Inside the foot of a microscope a level light beam runs forwards, 18 mm above the bottom plate. A field lens has to stand upright in that beam. Design what carries it.

- Lens: 23.2 mm in diameter, 4 mm thick at the edge, centred on the beam and square to it. Leave at least 18 mm clear for the light.
- A ring with an external thread M24 x 0.75, 3 mm long, secures the lens. It is screwed in from the front.
- Bottom plate: 2 mm thick, with two 3.4 mm holes, 10 mm to each side of the beam. Screws are reached from below.
- Width available: 24 mm to each side of the beam.
- Load: the lens weighs about 4 g. The microscope is carried by hand, and the lens must keep its place.
- The space is closed and dark, and stray reflections spoil the image.
- Quantity: 2,000 a year.

This is a small upright block with one accurate bore. I mill it from 6061 and anodise it black, since it stands in the light path.

The thickness adds up from what it holds: a 2 mm ledge, 4 mm of lens and 3 mm of ring make 9 mm, so the ring ends flush. The ledge is open to 20 mm and carries the lens on a rim 1.6 mm wide.

The lens lies in a 23.25 mm bore, which is also the core of the M24 thread. The thread goes 4 mm deep, 1 mm more than the ring's length, so the ring always reaches the glass.

The block is 30 mm wide, which leaves 3 mm beside the thread. Its foot lies 18 mm below the lens centre and has two M3 threads, 20 mm apart. Under the middle of the bore there are only 6 mm of metal, and the 6.5 mm deep drillings would touch it. Out at the sides they stay clear.

The model, in FreeCAD:

```python
"""Field lens holder, drawn lying on its back.

Z runs to the microscope's front and Y up; the origin is on the beam, at the holder's back face.
FROM_FRONT is the way up from the foot, in which the screw holes run.
"""

import FreeCAD as App
import Part
from FreeCAD import Vector

RING_PITCH = 0.75
RING_T = 3
LENS_RING = 24
LENS_T = 4
BEAM_H = 18
FIELD_T = 9
FIELD_SCREWS = [(-10, 0), (10, 0)]
PITCH = {2: 0.4, 3: 0.5, 4: 0.7, 5: 0.8}
DOWN = Vector(0, 0, -1)
FROM_FRONT = Vector(0, 1, 0)


def block(x0, x1, y0, y1, z0, z1):
    return Part.makeBox(x1 - x0, y1 - y0, z1 - z0, Vector(x0, y0, z0))


def holes(shape, places, direction, *steps):
    """A stepped hole of (diameter, depth) from each place along direction."""
    for place in places:
        for d, depth in steps:
            shape = shape.cut(Part.makeCylinder(d / 2, depth, place, direction))
    return shape


def tapped(shape, places, direction, d, depth):
    return holes(shape, places, direction, (d, depth), (d - PITCH[d], depth + 3 * PITCH[d]))


def lens_seat(shape, place, ring, through):
    return holes(shape, [place], DOWN,
                 (ring, RING_T + 1), (ring - RING_PITCH, RING_T + LENS_T), (ring - 4, through))


holder = block(-15, 15, -BEAM_H, 15, 0, FIELD_T)
holder = lens_seat(holder, Vector(0, 0, FIELD_T), LENS_RING, FIELD_T)
holder = tapped(holder, [Vector(x, -BEAM_H, FIELD_T / 2) for x, _ in FIELD_SCREWS], FROM_FRONT, 3, 5)

result = holder.removeSplitter()
Part.show(result)
```
